Where the floating cable leaves the top of a pool robot, it is dragged about in every direction for hours. This part keeps it from kinking at the edge.

- Cable: 9 mm diameter with a soft jacket, rising vertically through the top.
- Plug on the cable's lower end: 22 mm wide. It goes down through the same hole before this part is fitted.
- Seat: two sheets lying on each other, 4.6 mm thick together, with a 23.6 mm hole on the cable's axis. Their surface slopes 3° there.
- The part must also hold these two sheets together.
- A clamp further down takes the cable's pull; only bending arrives here.
- It is fitted from above, last of all, with no access from below.
- Room above the sheets: 70 mm high.
- Sun, chlorine and constant flexing.

Constant bending in sun and chlorine calls for rubber, so this is one EPDM moulding.

A sleeve rises 53 mm above the sheets and tapers from 24 to 17.6 mm, so it gets softer toward the tip and spreads the bend. Five wedge-shaped slots on each of two sides, 8.4 mm apart, let it curve further toward those sides. Toward the other two they help little: at a slot the sleeve is about four times as stiff that way, and the taper alone spreads the bend. As the cable is dragged in every direction, the second and fourth pair of slots must be turned by 90°, to face those two sides; the mould then needs four jaws instead of two halves. The bore widens upward like a funnel.

Only a short land grips the cable: 8.7 mm bore on a 9 mm jacket, 4 mm long. More is not needed, as the pull is held elsewhere. The 22 mm plug cannot pass this bore, so the part is threaded onto the cable before the plug is fitted.

The groove round the neck is 4.3 mm high for 4.6 mm of sheet, so it squeezes both together; it is tilted 3° to follow them. Below it a 28 mm lip has to pass the 23.6 mm hole from above. The lip tapers downward, and the neck is hollow under the land so that it can fold inward.

The mould's two halves form the slots, and two pins form the bore.

The model, in build123d:

```python
"""Strain relief. Z is the cable's axis and points up; the sheets' upper face crosses it at z = 244.9 and falls toward +X."""

from math import degrees
from build123d import *

WALL = 2.4
THIN = 2.0
CROWN_Z, CROWN_RX, CROWN_RY = 247, 1400, 405
CABLE_X = 77
RELIEF_TOP, RELIEF_FLANGE_R, RELIEF_STEP_R, RELIEF_R, RELIEF_NECK_R = 298, 22, 15.5, (12, 8.8), 12  # the sheets' hole, which the neck fills, must let the cable's plug through
CABLE_D, RELIEF_GRIP_D = 9, 8.7  # the cable's foamed jacket floats it
RELIEF_SLOTS, RELIEF_SLOT_Z, RELIEF_PITCH, RELIEF_SLOT_H, RELIEF_SLOT_W, RELIEF_SLOT_Y = 5, 258, 8.4, 4, 13, 5


def turned(points):
    """A profile of (r, z) revolved about Z."""
    with BuildPart() as solid:
        with BuildSketch(Plane.XZ):
            Polygon(*points, align=None)
        revolve(axis=Axis.Z)
    return solid.part


def ring(inner, outer, height):
    return turned([(inner / 2, 0), (outer / 2, 0), (outer / 2, height), (inner / 2, height)])


def crown_z(x, y):
    return CROWN_Z - x ** 2 / (2 * CROWN_RX) - y ** 2 / (2 * CROWN_RY)


def relief_bore():
    """From the mouth down: a funnel, the land that grips the cable, and the hollow that lets the neck fold inward on its way through the sheets."""
    return [(RELIEF_R[1] - THIN, RELIEF_TOP), (CABLE_D / 2 + 1.25, CROWN_Z + 6), (RELIEF_GRIP_D / 2, CROWN_Z + 3), (RELIEF_GRIP_D / 2, CROWN_Z - 1), (RELIEF_NECK_R - 4.5, CROWN_Z - 3)]


low, top = crown_z(CABLE_X, 0) - 2 * WALL, RELIEF_TOP
with BuildPart() as relief:
    add(turned([(RELIEF_NECK_R - 4, low - 7), (RELIEF_NECK_R - 1, low - 7), (RELIEF_NECK_R + 2, low - 1.5), (RELIEF_NECK_R + 2, low + 2), (RELIEF_FLANGE_R, low + 2), (RELIEF_FLANGE_R, CROWN_Z), (RELIEF_FLANGE_R - 1.5, CROWN_Z + 1.2),
                (RELIEF_STEP_R, CROWN_Z + 1.8), (RELIEF_STEP_R - 0.5, CROWN_Z + 5), (RELIEF_R[0], CROWN_Z + 6.5), (RELIEF_R[1], top), *relief_bore()]))
    seat = Location((0, 0, crown_z(CABLE_X, RELIEF_STEP_R)), (0, degrees(CABLE_X / CROWN_RX), 0)) * Pos(0, 0, 0.5 - 2 * WALL)
    add(seat * ring(2 * RELIEF_NECK_R, 2 * RELIEF_FLANGE_R + 4, 2 * WALL - 0.5), mode=Mode.SUBTRACT)  # the groove that buttons the two sheets together
    with BuildSketch(Plane.YZ):  # wedge-shaped slots
        with Locations(*[Location((way * RELIEF_SLOT_Y, RELIEF_SLOT_Z + k * RELIEF_PITCH), 90 - 90 * way) for way in (-1, 1) for k in range(RELIEF_SLOTS)]):
            Polygon((0, -RELIEF_SLOT_H / 4), (RELIEF_R[0], -RELIEF_SLOT_H), (RELIEF_R[0], RELIEF_SLOT_H), (0, RELIEF_SLOT_H / 4), align=None)
    extrude(amount=RELIEF_SLOT_W / 2, both=True, mode=Mode.SUBTRACT)

result = relief.part
```
